On each of a machine's four belt axes, a 15 mm wide toothed belt lies in a clamp block with ten matching grooves, 30 mm long in all, and pulls along it with up to 135 N. Something must hold the belt's teeth down in those grooves and come off for a belt change. From the belt's lower edge, the clamp's flat face runs from 16.8 to 23 mm, with two M3 threads at 19.2 mm height, 4.5 mm either side of the middle; the belt's back stands 0.18 mm proud of that face. A carriage leaves 4.6 mm in front of the face and 23 mm of height.

A tooth that climbs out of its groove lets the belt slip, so all ten grooves need backing. The jaw is a flat plate as long as the clamp, 30 mm, and 22.8 mm high, which covers the whole belt and reaches up to the screws. Drawn onto the clamp's face, it squeezes the belt's back by the 0.18 mm that stands proud.

Both screws sit above the belt, so the plate must stay stiff below them: it is 4 mm thick and leaves 0.6 mm to the carriage. Raised screw heads would not fit in that gap, so two M3 countersunk screws go in flush.

It is milled from 6061 aluminium, tumbled to take off the burrs that would cut the belt, and left bare.

CAD program (FreeCAD, mm):

```python
"""Belt jaw. z = 0 lies 2 below the belt's lower edge, and y = 0 midway between the belt's two runs; the clamp's face is at y = BELT_BACK."""

import math
import FreeCAD as App
import Part
from FreeCAD import Vector

CLEAR = {2.5: 2.9, 3: 3.4, 4: 4.5, 5: 5.5, 6: 6.6, 8: 9}
SUNK_HEAD = {3: 6.72, 4: 8.96}  # ISO 10642
BELT_PITCH, PULLEY_TEETH, BELT_W = 3, 20, (2, 17)  # HTD 3M, 15 wide
PULLEY_R = BELT_PITCH * PULLEY_TEETH / (2 * math.pi)
BELT_BACK = PULLEY_R + 0.8
CLAMP_HALF, CLAMP_TOP, JAW_T = 15, 25, 4
JAW_SCREWS = [(-4.5, 21.2), (4.5, 21.2)]


def countersink(spot, way, m, deep):
    """A countersunk screw's hole, from its spot on the face along way."""
    head_r = SUNK_HEAD[m] / 2
    hole = Part.makeCylinder(CLEAR[m] / 2, deep, spot, way)
    return hole.fuse(Part.makeCone(head_r, 1, head_r - 1, spot, way))


jaw = Part.makeBox(2 * CLAMP_HALF, JAW_T, CLAMP_TOP - 0.2 - BELT_W[0], Vector(-CLAMP_HALF, BELT_BACK, BELT_W[0]))
for x, z in JAW_SCREWS:
    jaw = jaw.cut(countersink(Vector(x, BELT_BACK + JAW_T, z), Vector(0, -1, 0), 3, JAW_T))

result = jaw.removeSplitter()
Part.show(result)
```
